- Holds the wires where they leave a turning tube in the middle of a circuit board, so that they twist below this point and lie still above it.
- Datum: the board's upper face, z = 0, on the tube's axis.
- A magnetic ring turns on the tube: 29 mm across from z = 1.3 to 2.3, and a hub up to 18 mm across that ends at z = 5.3.
- The tube's bore is 8.5 or 10.5 mm; the bundle is about 3 mm thick.
- The board has two M2.5 nuts at radius 18.5, opposite each other.
- The piece must come off while the wires stay in their plug.
- On one joint a slip ring's spindle is held here: head 4.4 mm, lug 2.15 mm wide.
- 24,000 a year, in warm, dry air.

The wires must be held on the axis, above something that turns, so the piece is a bridge. Its underside is at 5.9 mm, 0.6 above the hub, and its legs stand more than 1 mm outside the 29 mm ring. M2.5 screws go down through the legs into the board's nuts, so it comes off from above.

The eye is 5 mm wide, smaller than either tube bore, and keeps the wires off the turning edge. Its upper rim is rounded. A 2.2 mm slot opens it to one side: the wires slip out one after another, with their plug on. The same slot stops the spindle's lug from turning.

A tab rises 3.2 mm above the bridge, beside the eye, for a cable tie that takes the twist.

At 24,000 a year I mould it in PA6, which is tough and insulates. Legs, holes and tab taper for release along one direction, so the mould needs no slides.

CAD program (OpenSCAD, mm):

```openscad
// A bridge over the output encoder: its rounded eye keeps the wires off the turning tube, and they are tied to its tab.

$fn = 96;

DRAFT = 1;
HOLDER_R = 18.5;
HOLDER_Z = 5.9;
HOLDER_T = 1.8;
HOLDER_EYE = 5;
HOLDER_SLOT = 2.2;
HOLDER_TAB = 3.2;
HOLDER_BOSS = 14;
HOLDER_LEG = 5.4;
CLEARANCE = 2.9;  // M2.5

eye = HOLDER_EYE / 2;
leg = HOLDER_LEG / 2;
hole = CLEARANCE / 2;
top = HOLDER_Z + HOLDER_T;
eps = 0.01;

module bridge() {
    inset = HOLDER_T * tan(2);
    length = 2 * HOLDER_R + HOLDER_LEG + 1;
    width = HOLDER_LEG + 1;
    translate([0, 0, HOLDER_Z]) {
        cylinder(h = HOLDER_T, r1 = HOLDER_BOSS / 2, r2 = HOLDER_BOSS / 2 - inset, $fn = 192);
        linear_extrude(HOLDER_T, scale = [1 - 2 * inset / length, 1 - 2 * inset / width])
            square([length, width], center = true);
    }
}

module eye_cutter(round = 0.8) {
    rotate_extrude()
        polygon(concat(
            [[0, HOLDER_Z - eps], [eye, HOLDER_Z - eps]],
            [for (a = [180 : -3.75 : 90])
                [eye + round + round * cos(a), top - round + round * sin(a)]],
            [[eye + round, top + 1], [0, top + 1]]
        ));
}

module tab(size = [1.6, 3], r = 0.6) {
    height = HOLDER_T + HOLDER_TAB;
    translate([-eye - 0.9, 0, HOLDER_Z])
        hull()
            for (x = [-1, 1], y = [-1, 1])
                translate([x * (size[0] / 2 - r), y * (size[1] / 2 - r), 0])
                    cylinder(h = height, r1 = r, r2 = r - height * tan(DRAFT));
}

module cable_holder() {
    difference() {
        union() {
            difference() {
                bridge();
                eye_cutter();
                translate([-HOLDER_SLOT / 2, -HOLDER_R, -eps])
                    cube([HOLDER_SLOT, HOLDER_R, top + 1]);  // the wires come out sideways
            }
            for (side = [-1, 1])
                translate([side * HOLDER_R, 0, 0])
                    cylinder(h = HOLDER_Z + eps, r1 = leg, r2 = leg + 0.1);
        }
        for (side = [-1, 1])
            translate([side * HOLDER_R, 0, -eps])
                cylinder(h = top + 2 * eps, r1 = hole + 0.07, r2 = hole - 0.07);
    }
    tab();
}

cable_holder();
```
